Design the inner support for a drone's rear landing leg. The leg's bracket is screwed from below against a 2 mm belly plate, too thin to hold it; a second 2 mm plate, the deck, lies 60 mm above.

- Two of these pieces stand side by side over each leg, 26 mm between centres, in line with the leg's lean
- Each receives two M4 screws from below, 24 mm apart, which reach 6 mm past the belly plate
- In a heavy landing each takes half the leg's moment, 54 N m, and must pass it to both plates
- Wires need a 15 mm way between the pair
- The belly's underside must stay flat for the bracket; both plates can be cut to suit
- As light as the load allows
- 400 a year

The moment is best taken as a pair of opposite forces in the two plates, as far apart as they lie. The rib therefore fills the 60 mm gap and has a tab at top and bottom, 10 mm wide, that enters a slot in each plate and ends flush.

Over 62 mm, 54 N m becomes 0.87 kN. On the tab's 8 x 2 mm face that is 54 MPa.

It is laser-cut from 8 mm 6061 plate, thick enough for M4 threads in its edge. Two ribs at 26 mm then leave 18 mm for the wires. A length of 32 mm puts metal on both sides of the screws.

A window of 14 x 36 mm saves about 10 g. The 9 mm limbs beside it see some 73 MPa in bending and 16 MPa along their length. It starts 12 mm above the lower edge, just over the ends of the tapped holes.

The model, in build123d:

```python
"""Leg rib."""

from functools import cache
from build123d import *

PITCH = {3: 0.5, 4: 0.7, 5: 0.8, 6: 1, 8: 1.25}
PLATE, FRAME_GAP = 2, 60
BRACKET_ROWS = (-48, -72)
RIB_L = 32
RIB_T = 8
RIB_TAB = 10
RIB_WINDOW = (14, 36)
RIB_X = sum(BRACKET_ROWS) / 2
DOWN = (Align.CENTER, Align.CENTER, Align.MAX)


def facing(point, normal):
    return Location(Plane(point, z_dir=normal))


def bore(diameter, depth):
    Cylinder(diameter / 2, depth, align=DOWN, mode=Mode.SUBTRACT)


def tapped(size, depth):
    bore(size, depth)
    bore(size - PITCH[size], depth + 3 * PITCH[size])


RIB_SCREWS = [facing((x - RIB_X, -FRAME_GAP / 2, 0), (0, -1, 0)) for x in BRACKET_ROWS]


@cache
def make_leg_rib():
    """Two stand over each rear leg, y up: its screws go into them, and their tabs share its moment between deck and belly"""
    with BuildPart() as rib:
        with BuildSketch():
            RectangleRounded(RIB_L, FRAME_GAP, 1)
            Rectangle(RIB_TAB, FRAME_GAP + 2 * PLATE)
            RectangleRounded(*RIB_WINDOW, 5, mode=Mode.SUBTRACT)
        extrude(amount=RIB_T / 2, both=True)
        with Locations(*RIB_SCREWS):
            tapped(4, 9)
    return rib.part


result = make_leg_rib()
```
